This shield closes the back of an AC servo motor, carries the rotor's sliding rear bearing and holds the speed sensor behind it. Measured backward from the housing's end face, with angles from one side, it meets a 170 mm housing bore with an O-ring in its mouth and four M8 threads at ±56.5 and ±77 mm; a 62 x 16 mm bearing from 8 to 24 mm with a 3 mm spring behind it; a 25 mm shaft; a sensor ring of 117 mm bore with an O-ring in its mouth, seated at 26 mm, with a 3 mm dowel at radius 54 mm and 337.5° and four M5 screws on a 102 mm circle from 22.5°; and a sensor stator of 63 mm bore seated at 30 mm, with three M3 clamps on an 89 mm circle from 7.5°. The bearing brings 350 N across and 300 N along the axis, at about 100 °C in coolant spray; 3,000 are needed a year.

Many seats on one axis, light loads and 3,000 a year suit a pressure die casting in A380, turned where it locates something.

- **Joint to the housing:** a 7 mm plate with four 9 mm thick ears for the M8 screws. The spigot is 169.96 mm and 8 mm long, with a 2.5 mm lead-in of 20° so that it doesn't cut the O-ring.
- **Bearing seat:** 62.02 mm, so the outer ring can slide. The spring's seat lies at 27 mm. The load presses with only 350 N / (62 x 16 mm) = 0.35 MPa.
- **Shaft hole:** left as cast, 28.1 to 28.7 mm with its draft, which leaves at least 1.5 mm all round.
- **Sensor seats:** both registers stand on the rear face and are turned in one holding, so ring and stator run true to each other. The ring's O-ring is slipped onto its register by hand before the ring goes on, so a 0.5 mm chamfer is enough there.
- **Ribs:** 24 gussets brace the neck on the thin plate and add cooling surface. Six ribs tie the bearing hub to the neck.
- **M5 threads:** 14 mm deep, in bosses with cored holes.

CAD program (build123d, mm):

```python
"""Rear shield."""

from math import cos, hypot, radians, sin, tan
from build123d import *

STOCK = 0.6
DRAFT = 1.5
PLAY = 0.04  # taken off the diameter of every spigot
LEAD = 0.5  # lead-in chamfer
SEAL_LEAD, SEAL_LEAD_ANGLE = 2.5, 20  # lead-in of what enters an O-ring or a lip
SEAL_LEAD_H = round(SEAL_LEAD * tan(radians(SEAL_LEAD_ANGLE)), 1)
DOWEL_D = 3  # ISO 2338
CLEAR = {2.5: 2.9, 3: 3.4, 5: 5.5, 8: 9}  # clearance holes
PITCH = {2.5: 0.45, 3: 0.5, 4: 0.7, 5: 0.8, 6: 1, 8: 1.25, 12: 1.75}
FLANGE_T = 18
TIE_HOLES = [(sx * 56.5, sy * 77) for sx, sy in ((1, 1), (-1, 1), (-1, -1), (1, -1))]  # M8 shield screws
SPIGOT_H = 8
HOUSING_X, HOUSING_L = FLANGE_T, 260
STATOR_D = 170
REAR_BEARING, REAR_BEARING_X = (30, 62, 16, 9.5), 286
WAVE_H = 3
REAR_X = HOUSING_X + HOUSING_L
REAR_PLATE_D, REAR_PLATE_T, EAR_R, EAR_T, EAR_BLEND = 186, 7, 9, 9, 5
NECK_D, NECK_L, GUSSETS, GUSSET_R = 126, 26, 24, 91
REGISTER_D = 117
REGISTER_H = 4
REAR_FACE = NECK_L + REGISTER_H
LONG_SCREW_PCD, LONG_SCREW_TURN, LONG_SCREW_TAP = 102, 22.5, 14
RING_DOWEL_R = 54
RING_DOWEL_TURN = 337.5
RING_DOWEL_IN = 5
CARRIER_D = 82
CARRIER_PILOT_D = 63
CARRIER_PILOT_H = 3
CLAMP_REACH = 3.5
CARRIER_CLAMP_PCD, CARRIER_CLAMP_TURN, CLAMP_TAP = CARRIER_D + 2 * CLAMP_REACH, 7.5, 7.5


def polar(radius, angle):
    return radius * cos(radians(angle)), radius * sin(radians(angle))


def ring_of(pcd, count, first=0):
    return [polar(pcd / 2, first + 360 * k / count) for k in range(count)]


def mirrored(half):
    """A whole outline from its half above the x axis."""
    return [(p[0], -p[1], *p[2:]) for p in half] + half[::-1]


def outline(points, plane=Plane.XZ):
    """A sketch through the points; a third number rounds that corner."""
    area = sum(a[0] * b[1] - b[0] * a[1] for a, b in zip(points, points[1:] + points[:1]))
    with BuildSketch(plane) as sketch:
        Polygon(*[p[:2] for p in (points if area > 0 else points[::-1])], align=None)
        for radius in sorted({p[2] for p in points if len(p) > 2}):
            corners = [p for p in points if p[2:] == (radius,)]
            fillet([v for v in sketch.vertices() if any(hypot(v.X - p[0], v.Y - p[1]) < 1e-4 for p in corners)], radius)
    return sketch.sketch


def outside(contour, end):
    """What the lathe takes off outside a contour, as far as z = end."""
    return outline(contour + [(contour[-1][0], end), (contour[0][0], end)])


def inside(contour):
    """What the lathe takes out of a bore."""
    return outline(contour + [(0, contour[-1][1]), (0, contour[0][1])])


def rib(foot, tip):
    """A drafted radial rib between two levels (z, inner radius, outer radius, width)."""
    with BuildPart() as part:
        for z, inner, outer, width in (foot, tip):
            with BuildSketch(Plane.XY.offset(z)):
                with Locations(((inner + outer) / 2, 0)):
                    Rectangle(outer - inner, width)
        loft(ruled=True)
    return part.part


def wall_boss(at, radius, wall, foot, tip):
    """A drafted boss on the x axis that is tied to a wall further out."""
    with BuildPart() as part:
        extrude(outline(mirrored([(wall, radius), (at - radius, radius, radius - 0.5)]), Plane.XY.offset(foot)), amount=tip - foot, taper=DRAFT)
    return part.part


def tied_boss(at, radius, wall, foot, tip):
    """A drafted round boss on the x axis that a rib ties to a wall further out."""
    with BuildPart() as part:
        with BuildSketch(Plane.XY.offset(tip)):
            with Locations((at, 0)):
                Circle(radius)
                Rectangle(wall - at, 0.8 * radius, align=(Align.MIN, Align.CENTER))
        extrude(amount=foot - tip, taper=-DRAFT)
    return part.part


def core_pin(diameter, depth):
    """The tapered hole that a die's pin leaves, going down from z = 0."""
    with BuildPart() as part:
        Cone(diameter / 2 - depth * tan(radians(DRAFT)), diameter / 2, depth, align=(Align.CENTER, Align.CENTER, Align.MAX))
    return part.part


def tap_drill_depth(size, depth):
    return depth + 2 * PITCH[size]


def tapped(size, depth):
    """A blind tapped hole that goes down from z = 0."""
    core, bottom = (size - PITCH[size]) / 2, tap_drill_depth(size, depth)
    with BuildPart() as part:
        revolve(outline([(0, 0), (size / 2, 0), (size / 2, -depth), (core, -depth), (core, -bottom), (0, -bottom - core * tan(radians(20)))]), Axis.Z)
    return part.part


def spigot(diameter, face, height, inner, outer, sealed=False):
    """A spigot that stands on a face, from its tip outward; one that enters an O-ring has the long lead-in."""
    r, tip = (diameter - PLAY) / 2, face + height
    across, along = (SEAL_LEAD_H, SEAL_LEAD) if sealed else (LEAD, LEAD)
    return [(inner, tip), (r - across, tip), (r, tip - along * height / abs(height)), (r, face), (outer, face)]


REAR_HUB_END = 5
SPRING_SEAT = REAR_BEARING_X + REAR_BEARING[2] + WAVE_H - REAR_X
REAR_SEAT_R = REAR_BEARING[1] / 2 + 0.01  # the outer ring slides
REAR_SPIGOT = spigot(STATOR_D, 0, -SPIGOT_H, 78, 106, sealed=True)
REAR_BEARING_BORE = [(REAR_SEAT_R + 1, REAR_HUB_END), (REAR_SEAT_R, REAR_HUB_END + 1), (REAR_SEAT_R, SPRING_SEAT), (13, SPRING_SEAT)]
REAR_REGISTERS = spigot(CARRIER_PILOT_D, REAR_FACE, CARRIER_PILOT_H, 13, 0)[:-1] + spigot(REGISTER_D, NECK_L, REGISTER_H, 0, 65)[1:]
LONG_SCREWS = ring_of(LONG_SCREW_PCD, 4, LONG_SCREW_TURN)
CARRIER_CLAMPS = ring_of(CARRIER_CLAMP_PCD, 3, CARRIER_CLAMP_TURN)
RING_DOWEL = polar(RING_DOWEL_R, RING_DOWEL_TURN)


def rear_shield_casting():
    neck, top = NECK_L + STOCK, REAR_FACE + STOCK
    with BuildPart() as part:
        revolve(outline([(REAR_PLATE_D / 2 - 4, -STOCK), (REAR_PLATE_D / 2 - 4, REAR_PLATE_T), (NECK_D / 2 + 0.2, REAR_PLATE_T, 2), (NECK_D / 2 - 0.3, neck),
                         (59.1, neck), (59, top), (32.1, top), (32, top + CARRIER_PILOT_H), (14, top + CARRIER_PILOT_H), (14.4, SPRING_SEAT - STOCK),
                         (30, SPRING_SEAT - STOCK), (30.7, REAR_HUB_END), (36.5, REAR_HUB_END, 1), (37.3, 25, 2), (57.5, 25, 2), (58.5, 1, 2), (79, 1, 1.5),
                         (79.6, -SPIGOT_H - STOCK), (85.4, -SPIGOT_H - STOCK), (85.6, -STOCK)]), Axis.Z)
        # the plate's rim with its ears, which blend into it
        with BuildPart():
            with BuildSketch(Plane.XY.offset(-STOCK)) as rim:
                Circle(REAR_PLATE_D / 2)
                with Locations(*TIE_HOLES):
                    Circle(EAR_R)
                fillet([v for v in rim.vertices() if abs(v.Y) > 1 and hypot(v.X, v.Y) < REAR_PLATE_D / 2 + 1], EAR_BLEND)
            plate = extrude(amount=REAR_PLATE_T + STOCK, taper=2)
            fillet(plate.edges().group_by(Axis.Z)[-1], 1)
            Cylinder(REAR_PLATE_D / 2 - 5, 3 * REAR_PLATE_T, mode=Mode.SUBTRACT)
        with BuildSketch(Plane.XY.offset(EAR_T)):
            with Locations(*TIE_HOLES):
                Circle(EAR_R - 0.6)
        extrude(amount=-4, taper=-2)
        with PolarLocations(0, GUSSETS):
            add(rib((REAR_PLATE_T - 0.5, 60, GUSSET_R, 4.6), (NECK_L - 0.5, 60, NECK_D / 2 - 0.6, 3.4)))
        # ribs and screw bosses round the bearing hub
        with PolarLocations(0, 6, CARRIER_CLAMP_TURN):
            add(rib((26, 34, 60, 4.4), (9, 34, 60, 3.2)))
        with PolarLocations(0, 4, LONG_SCREW_TURN):
            add(tied_boss(LONG_SCREW_PCD / 2, 5, 59.5, 26, REAR_FACE - LONG_SCREW_TAP))
        with PolarLocations(0, 1, RING_DOWEL_TURN):
            add(wall_boss(RING_DOWEL_R, 3.5, 59.5, 26, 22))
        with BuildSketch(Plane.XY.offset(26)):
            with Locations(*CARRIER_CLAMPS):
                Circle(4)
        extrude(amount=-8, taper=2 * DRAFT)
        with Locations(*[(x, y, top) for x, y in LONG_SCREWS]):
            add(core_pin(4, LONG_SCREW_TAP + STOCK), mode=Mode.SUBTRACT)
        with Locations(*[(x, y, EAR_T) for x, y in TIE_HOLES]):
            add(core_pin(CLEAR[8] - 0.5, EAR_T + STOCK), mode=Mode.SUBTRACT)
    return part.part


with BuildPart() as part:
    add(rear_shield_casting())
    revolve(outside(REAR_SPIGOT, -15), Axis.Z, mode=Mode.SUBTRACT)
    revolve(outside(REAR_REGISTERS, 40), Axis.Z, mode=Mode.SUBTRACT)
    revolve(inside(REAR_BEARING_BORE), Axis.Z, mode=Mode.SUBTRACT)
    with Locations(*[(x, y, EAR_T) for x, y in TIE_HOLES]):
        Hole(CLEAR[8] / 2, EAR_T)
    with Locations(*[(x, y, REAR_FACE) for x, y in LONG_SCREWS]):
        Hole(5 / 2, LONG_SCREW_TAP)
    with Locations(*[(x, y, REAR_FACE) for x, y in CARRIER_CLAMPS]):
        add(tapped(3, CLAMP_TAP), mode=Mode.SUBTRACT)
    with Locations((*RING_DOWEL, REAR_FACE)):
        Hole(DOWEL_D / 2, RING_DOWEL_IN)

result = part.part
```
